Four of these clamp the aluminium frame of a small sealed motor, end to end.
- The head rests in a notch 5.4 wide and 2.3 deep, and must not stand out of it.
- From the head's seat it is 71.4 mm to the mouth of a blind M2.5 thread, 6 mm deep, in cast aluminium.
- On the way it passes a 2.7 hole and a 2.8 channel.
- Just under the head, an O-ring 2.5 x 0.6 in a bore 3.45 wide and 0.8 deep must seal on it.
- Clamping force 800 N at 20 °C. The joint must stay tight at -10 °C, and the bolt must not yield when the frame is at 110 °C.
- It is also the earth path between the frame's pieces.
- 80,000 a year.

Aluminium moves about 11e-6 per kelvin more than steel, so over 71.4 mm the joint shrinks 0.024 mm at -10 °C and grows 0.07 at 110. A springy bolt rides that out. I give it a 2.2 mm waist about 65 mm long, with a rate near 12,000 N/mm. It loses some 280 N cold, and reaches about 1,650 N hot. On the thread's 3.39 mm² that is 490 MPa, below the 640 of class 8.8.

The waist is also the thread's pitch diameter. The bolt can be headed from wire of that size and its thread rolled, with nothing turned off.

Under the head, 2 mm stays at full 2.5 mm diameter for the O-ring. The head is 4.5 x 2 mm, 0.3 below the notch's edge, with a 2 mm hexagon socket. At 76 mm long, the bolt engages 4.6 mm of thread. Zinc plating keeps rust away.

CAD program (CadQuery, mm):

```python
"""Tie bolt."""

import math

import cadquery as cq

EDGE, LEAD_IN = 0.2, 0.3
TIE_D, TIE_HEAD_D, TIE_HEAD_H = 2.5, 4.5, 2
TIE_L, TIE_THREAD_L, TIE_KEY, TIE_KEY_DEPTH = 76, 8, 2, 1.2
TIE_WAIST_D, TIE_SHOULDER_L = 2.2, 2  # the waist stretches as the warm housing grows
PITCH = {1.6: 0.35, 2: 0.4, 2.5: 0.45, 3: 0.5}  # ISO coarse threads


def turned(outline):
    """A solid of revolution about Z through (diameter, z) points."""
    return (
        cq.Workplane("XZ")
        .polyline([(d / 2, z) for d, z in outline])
        .close()
        .revolve(360, (0, 0), (0, 1))
    )


tip = 0.6 * PITCH[TIE_D]
thread_end = TIE_THREAD_L - TIE_L

bolt = turned([
    (0, -TIE_L),
    (TIE_D - 2 * tip, -TIE_L),
    (TIE_D, tip - TIE_L),
    (TIE_D, thread_end),
    (TIE_WAIST_D, thread_end + LEAD_IN),
    (TIE_WAIST_D, -TIE_SHOULDER_L - LEAD_IN),
    (TIE_D, -TIE_SHOULDER_L),
    (TIE_D, 0),
    (TIE_HEAD_D, 0),
    (TIE_HEAD_D, TIE_HEAD_H - EDGE),
    (TIE_HEAD_D - 2 * EDGE, TIE_HEAD_H),
    (0, TIE_HEAD_H),
])

key_socket = (
    cq.Workplane("XY", origin=(0, 0, TIE_HEAD_H))
    .polygon(6, TIE_KEY / math.cos(math.pi / 6))
    .extrude(-TIE_KEY_DEPTH)
)

result = bolt.cut(key_socket)
```
